We need the blade for the clockwise rotors (seen from above) of a 117 g quadcopter. Two blades make a rotor, and each swings on an upright pin.

Datum: the pin's axis at the blade's mid-plane; mm.

- The pin is 3 in diameter and stands 6.6 from the rotor axis.
- The root lies between two plates 2.5 apart and 7 wide. A column 5 in diameter stands on the rotor axis.
- Below, the pod's top is 3.65 under the mid-plane. The pod reaches out to 10.7 from the rotor axis, and its top edge is rounded with a radius of 3.3; beyond it the arm's top is 7.15 under.
- The drone's body begins 62 from the rotor axis.

In hover a rotor must lift 29 g at about 6,400 rpm for as little torque as possible; full throttle reaches 8,100 rpm. The blade will hit furniture and fingers, and must fold back by at least 100 degrees each way. The yearly need is 800,000.

Low torque calls for the largest rotor that fits. With 48.5 mm from pin to tip the radius is 55.1 mm, about 7 mm short of the body.

The blade hits things, so it is moulded in polypropylene, which bends where a stiffer plastic would snap. The chord is widest near the root, about 14 mm, and falls to 7.6 mm at the tip, where the air is fastest. The pitch eases from about 21 degrees to 15 for the same reason. Thickness goes from 1.2 to 0.9 mm, with 0.5 mm edges and rounded tip corners. The lowest edge stays 3 mm above the arm.

The root is a round eye, 2.3 mm thick, so it has 0.1 mm of play above and below, and its 3.2 mm hole swings freely on the pin. I estimate a pull of 10 N at full speed; over the eye's 8.3 mm² that is 1.2 MPa. The thick root tapers out onto the blade, with a field sunk 0.25 mm into its top.

The part in CadQuery (millimetres):

```python
"""Blade A."""

import math
import cadquery as cq

PLAY = 0.1
PIN_D = 3
BLADE_ROOT_R = 3.4
BLADE_ROOT_T = 2.3
BLADE_PAD, BLADE_EDGE, BLADE_CAMBER, BLADE_CORNER = (8, 2), 0.5, 0.045, 1.5
PAD_RIM, PAD_FIELD = 0.5, 0.25  # width of the rim round the pad's sunken field, and its depth
BLADE = [(2.6, 2.0, 2.0, 0.1, -0.3, 1.1), (5, 4.1, 4.1, 0.4, -1.2, 1.2), (8, 5.2, 6.5, 0.8, -2.7, 1.2), (12, 5.6, 7.6, 1.1, -3.6, 1.2),
         (18, 5.4, 7.2, 1.0, -3.8, 1.15), (26, 4.9, 6.4, 0.5, -3.6, 1.1), (36, 4.1, 5.3, -0.2, -3.3, 1.0), (48.5, 3.3, 4.0, -1.0, -3.0, 0.9)]


def polar(r, degrees, about=(0, 0)):
    return about[0] + r * math.cos(math.radians(degrees)), about[1] + r * math.sin(math.radians(degrees))


def blade_stations(count=19):
    """The blade's rows at even steps, on smooth curves through the given ones: a loft through uneven sections bulges."""
    rates = [[(v - u) / (b[0] - a[0]) for u, v in zip(a, b)] for a, b in zip(BLADE, BLADE[1:])]
    slopes = [rates[0], *([2 * p * q / (p + q) if p * q > 0 else 0 for p, q in zip(a, b)] for a, b in zip(rates, rates[1:])), rates[-1]]
    for i in range(count):
        span = BLADE[0][0] + (BLADE[-1][0] - BLADE[0][0]) * i / (count - 1)
        k = sum(row[0] < span for row in BLADE[1:-1])
        h = BLADE[k + 1][0] - BLADE[k][0]
        t = (span - BLADE[k][0]) / h
        yield [(1 + 2 * t) * (1 - t) ** 2 * a + t * (1 - t) ** 2 * h * p + t * t * (3 - 2 * t) * b + t * t * (t - 1) * h * q for a, b, p, q in zip(BLADE[k], BLADE[k + 1], slopes[k], slopes[k + 1])]


def camber_line(span, lead, trail, z_lead, z_trail, lift=0.0, edge=0.0):
    """Leading edge, middle and trailing edge of a blade's section."""
    middle = (z_lead + z_trail) / 2 + BLADE_CAMBER * (lead + trail)
    return [(span, -lead, z_lead + edge), (span, (trail - lead) / 2, middle + lift), (span, trail, z_trail + edge)]


def blade_pad(z=0.0, inset=0.0):
    """The outline of the thick root round the pin, which runs out onto the blade."""
    (reach, end), root = BLADE_PAD, BLADE_ROOT_R
    lean = math.degrees(math.acos((root - end) / reach))
    return (
        cq.Workplane("XY", origin=(0, 0, z))
        .moveTo(*polar(root - inset, lean))
        .threePointArc((inset - root, 0), polar(root - inset, -lean))
        .lineTo(*polar(end - inset, -lean, (reach, 0)))
        .threePointArc((reach + end - inset, 0), polar(end - inset, lean, (reach, 0)))
        .close()
    )


def make_blade_a():
    """The clockwise blade; its origin is the middle of the pin's hole."""
    sections = []
    for *station, thickness in blade_stations():
        upper, lower = (camber_line(*station, side * thickness / 2, side * BLADE_EDGE / 2) for side in (1, -1))
        sections.append(cq.Wire.assembleEdges([
            cq.Edge.makeThreePointArc(*(cq.Vector(*p) for p in upper)),
            cq.Edge.makeLine(cq.Vector(*upper[2]), cq.Vector(*lower[2])),
            cq.Edge.makeThreePointArc(*(cq.Vector(*p) for p in lower[::-1])),
            cq.Edge.makeLine(cq.Vector(*lower[0]), cq.Vector(*upper[0])),
        ]))
    blade = cq.Workplane(obj=cq.Solid.makeLoft(sections))

    span, lead, trail = BLADE[-1][:3]
    for y, side in ((-lead, -1), (trail, 1)):  # round corners at the tip
        corner = [(span - 2 * BLADE_CORNER, y + side * 0.8), (span - 0.6, y - side * 0.35), (span + 0.2, y - side * 1.6 * BLADE_CORNER)]
        blade = blade.cut(
            cq.Workplane("XY")
            .moveTo(*corner[0])
            .threePointArc(corner[1], corner[2])
            .lineTo(span + 1, y + side)
            .close()
            .extrude(5, both=True)
        )

    blade = blade.union(blade_pad().extrude(BLADE_ROOT_T / 2, both=True))
    field = (
        blade_pad(BLADE_ROOT_T / 2, PAD_RIM)
        .extrude(-PAD_FIELD)
        .cut(cq.Workplane("XY").circle(BLADE_ROOT_R + PAD_RIM).extrude(BLADE_ROOT_T))
    )
    pin_hole = cq.Workplane("XY").circle(PIN_D / 2 + PLAY).extrude(BLADE_ROOT_T, both=True)
    return blade.cut(field).cut(pin_hole)


result = make_blade_a()
```
